A cable tray runs over a turntable, between two folding arms, and this stand carries its front part. Datum: turn axis, table top, −y towards the fork, in mm.

- The tray is 40 wide, with its underside 135 up, and starts at y = −222. Another stand carries its rear.
- The arms' shoulders are at (±102, −133). Their lids have radius 100, so only 4 is free between them; their caps reach 108 up. Higher up, the folded arms leave 58 of width.
- A cable splice at y = −208 hangs 14 below the tray's underside; its foot is 18 × 24.
- From it a round cable, 5.4 thick, runs back under the tray and down through the table at y = 106. Splice and cable are fitted as one with their plug, so they must be laid in from above.

The load is only tray and cable. 24 a year, clean room.

No leg fits in the 4 mm between the shoulders, so the stand is a bridge. Its legs stand at y = −220 and 86, and the beam between them passes 7 mm above the shoulder caps. It is milled as one profile from aluminium 6061, 30 mm wide, then grooved and tapped from above and painted. One piece keeps the tray's seat level without joints.

The beam is 20 mm deep. A groove 10 mm wide and 12 deep takes the cable, open at the top so that the cable can be laid in with its plug on; the tray then covers it. At the rear the groove is 18 mm deep, which gives the cable room to bend down behind the leg. At the front a pocket of 20 × 26 mm, 15 deep, clears the splice's foot by 1 mm all round.

The legs are 12 mm thick and end in feet 8 mm thick, each with two M5 screws. Six M3 threads beside the groove hold the tray. The rear leg also has four 5.5 mm holes.

The part in build123d (millimetres):

```python
"""Front stand."""

import math
from collections import namedtuple
from functools import cache
from build123d import *

CUT = Mode.SUBTRACT
HERE = Location()
WAY = {"+x": Rot(0, 90, 0), "-x": Rot(0, -90, 0), "+y": Rot(-90, 0, 0), "-y": Rot(90, 0, 0), "+z": Rot(0, 0, 0), "-z": Rot(180, 0, 0)}
CAP = "ISO4762"
SUNK = "ISO10642"
PITCH = {3: 0.5, 4: 0.7, 5: 0.8, 6: 1, 8: 1.25}
TAP_DRILL = {3: 2.5, 4: 3.3, 5: 4.2, 6: 5, 8: 6.8}
CLEARANCE = {3: 3.4, 4: 4.5, 5: 5.5, 6: 6.6, 8: 9}
COUNTERBORE = {3: 6.5, 4: 8, 5: 9.5, 6: 11, 8: 14}
Row = namedtuple("Row", "head d length grip sink seats")


def screws(head, d, length, way, points, grip, sink=0, frames=(HERE,)):
    """Screws whose heads look along way and bear at the points, in each of the frames."""
    return Row(head, d, length, grip, sink, [frame * Pos(*p) * WAY[way] for frame in frames for p in points])


def grid(xs, ys, zs):
    return [(x, y, z) for x in xs for y in ys for z in zs]


def either(*sizes):
    return [side * size for size in sizes for side in (-1, 1)]


def oblong(width, height, radius, u=0, v=0):
    return [(u + a * width / 2, v + b * height / 2, radius) for a, b in ((-1, -1), (1, -1), (1, 1), (-1, 1))]


TABLE_TOP = 286
TABLE_AT = Pos(0, 0, TABLE_TOP)
TRAY_T = 2.5
TRAY_Z = 421
TRAY_AT = Pos(0, 0, TRAY_Z)
TRAY_RISE, FOOT_T, TRAY_FEET = TRAY_Z - TABLE_TOP, 8, (-242, 63, 188)
FRONT_STAND_W, FRONT_STAND_BEAM, FRONT_STAND_HOLES = 30, 20, [(x, z) for x in either(10) for z in (72, 103)]
FRONT_STAND = [(-254, 0), (-214, 0), (-214, TRAY_RISE - FRONT_STAND_BEAM, 8), (80, TRAY_RISE - FRONT_STAND_BEAM, 8), (80, FOOT_T, 6), (52, FOOT_T), (52, 0), (92, 0),
               (92, TRAY_RISE - 4, 6), (116, TRAY_RISE - 4), (116, TRAY_RISE), (-226, TRAY_RISE), (-226, FOOT_T, 6), (-254, FOOT_T)]
TRAY_STAND_SCREWS = screws(CAP, 5, 16, "+z", grid(either(9), TRAY_FEET, [TABLE_TOP + FOOT_T]), FOOT_T)
LINER_T = 4
LINER_AT = TRAY_AT * Pos(0, 0, TRAY_T)
TRAY_SCREWS = screws(SUNK, 3, 12, "+z", grid(either(8.5), (-170, -50, 70, 215, 270), [LINER_T]), LINER_T + TRAY_T, frames=[LINER_AT])
TRUNK_GROOVE = 10
TRUNK_GROOVE_DEPTH = 12
TRUNK_BEND_ROOM = (53, 18)
TRUNK_GROOVE_END = max(y for y, *_ in FRONT_STAND) + TRUNK_GROOVE
SPLICE_Y = -208
SPLICE_POCKET = (20, 26, 15)
PLANES = {"x": (Plane.YZ, 1), "y": (Plane.XZ, -1), "z": (Plane.XY, 1)}
AXES = {"x": (1, 0, 0), "y": (0, 1, 0), "z": (0, 0, 1)}


def across(axis, level):
    """The sketch plane across an axis; its coordinates are (y, z), (x, z) or (x, y)."""
    plane, sign = PLANES[axis]
    return plane.offset(sign * level)


def outline(plane, corners):
    """A sketch through corners (u, v), (u, v, radius) or (u, v, chamfer)."""
    with BuildSketch(plane) as sketch:
        Polygon(*[corner[:2] for corner in corners], align=None)
        for u, v, edge in (corner for corner in corners if len(corner) == 3):
            (fillet if edge > 0 else chamfer)(min(sketch.vertices(), key=lambda p: math.hypot(p.X - u, p.Y - v)), abs(edge))
    return sketch.sketch


def slab(axis, start, end, corners, mode=Mode.ADD):
    extrude(outline(across(axis, start), corners), end - start, dir=AXES[axis], mode=mode)


def rod(diameter, axis, start, end, spots=((0, 0),), mode=Mode.ADD):
    with BuildSketch(across(axis, start)) as sketch:
        with Locations(*spots):
            Circle(diameter / 2)
    extrude(sketch.sketch, end - start, dir=AXES[axis], mode=mode)


def bore(diameter, axis, start, end, spots=((0, 0),)):
    rod(diameter, axis, start, end, spots, CUT)


def slot(length, width, axis, start, end, spots=((0, 0),), angle=90, mode=CUT):
    with BuildSketch(across(axis, start)) as sketch:
        with Locations(*spots):
            SlotOverall(length, width, rotation=angle)
    extrude(sketch.sketch, end - start, dir=AXES[axis], mode=mode)


def turned(profile, mode=Mode.ADD):
    """A body turned about z from corners (radius, z)."""
    revolve(outline(Plane.XZ, profile), Axis.Z, mode=mode)


def seats_in(row, place):
    """The row's seats in the coordinates of the piece that stands at place."""
    return [place.inverse() * seat for seat in row.seats]


def sink_holes(profile, seats):
    with BuildPart() as tool:
        turned(profile)
    with Locations(*seats):
        add(tool.part, mode=CUT)


def clear(row, place=HERE):
    """Clearance holes for a row of screws, with their counterbores or countersinks."""
    r = CLEARANCE[row.d] / 2
    if row.head == SUNK:
        mouth = [(r, r - 1.12 * row.d), (1.12 * row.d, 0), (0, 0)]
    elif row.sink:
        mouth = [(r, 0), (COUNTERBORE[row.d] / 2, 0), (COUNTERBORE[row.d] / 2, row.sink), (0, row.sink)]
    else:
        mouth = [(r, 0), (0, 0)]
    sink_holes([(0, -row.grip - 0.5), (r, -row.grip - 0.5), *mouth], seats_in(row, place))


def tap(row, place=HERE, through=0):
    """Tapped holes for a row of screws: through a wall of that thickness, or blind, with the tap drill's run-on."""
    r, core, top = row.d / 2, TAP_DRILL[row.d] / 2, 1 - row.grip
    if through:
        floor = [(r, -row.grip - through), (0, -row.grip - through)]
    else:
        thread = row.length + math.ceil(1.5 * PITCH[row.d])
        drilled = thread + math.ceil(2 * PITCH[row.d])
        floor = [(r, -thread), (core, -thread), (core, -drilled), (0, -drilled)]
    sink_holes([(0, top), (r, top), *floor], seats_in(row, place))


@cache
def make_front_stand():
    """The trunk comes up behind its rear leg and runs along the groove under the tray to the pocket of the splice. It is laid in from above."""
    back, (width, length, depth), (bend_length, bend_depth) = TRUNK_GROOVE_END, SPLICE_POCKET, TRUNK_BEND_ROOM
    with BuildPart() as part:
        slab("x", *either(FRONT_STAND_W / 2), FRONT_STAND)
        slot(back - SPLICE_Y, TRUNK_GROOVE, "z", TRAY_RISE - TRUNK_GROOVE_DEPTH, TRAY_RISE, [(0, (SPLICE_Y + back) / 2)])
        slot(bend_length, TRUNK_GROOVE, "z", TRAY_RISE - bend_depth, TRAY_RISE, [(0, back - bend_length / 2)])
        slab("z", TRAY_RISE - depth, TRAY_RISE, oblong(width, length, 4, 0, SPLICE_Y), CUT)
        bore(CLEARANCE[5], "y", 0, back, FRONT_STAND_HOLES)
        clear(TRAY_STAND_SCREWS, TABLE_AT)
        tap(TRAY_SCREWS, TABLE_AT)
    return part.part


result = make_front_stand()
```
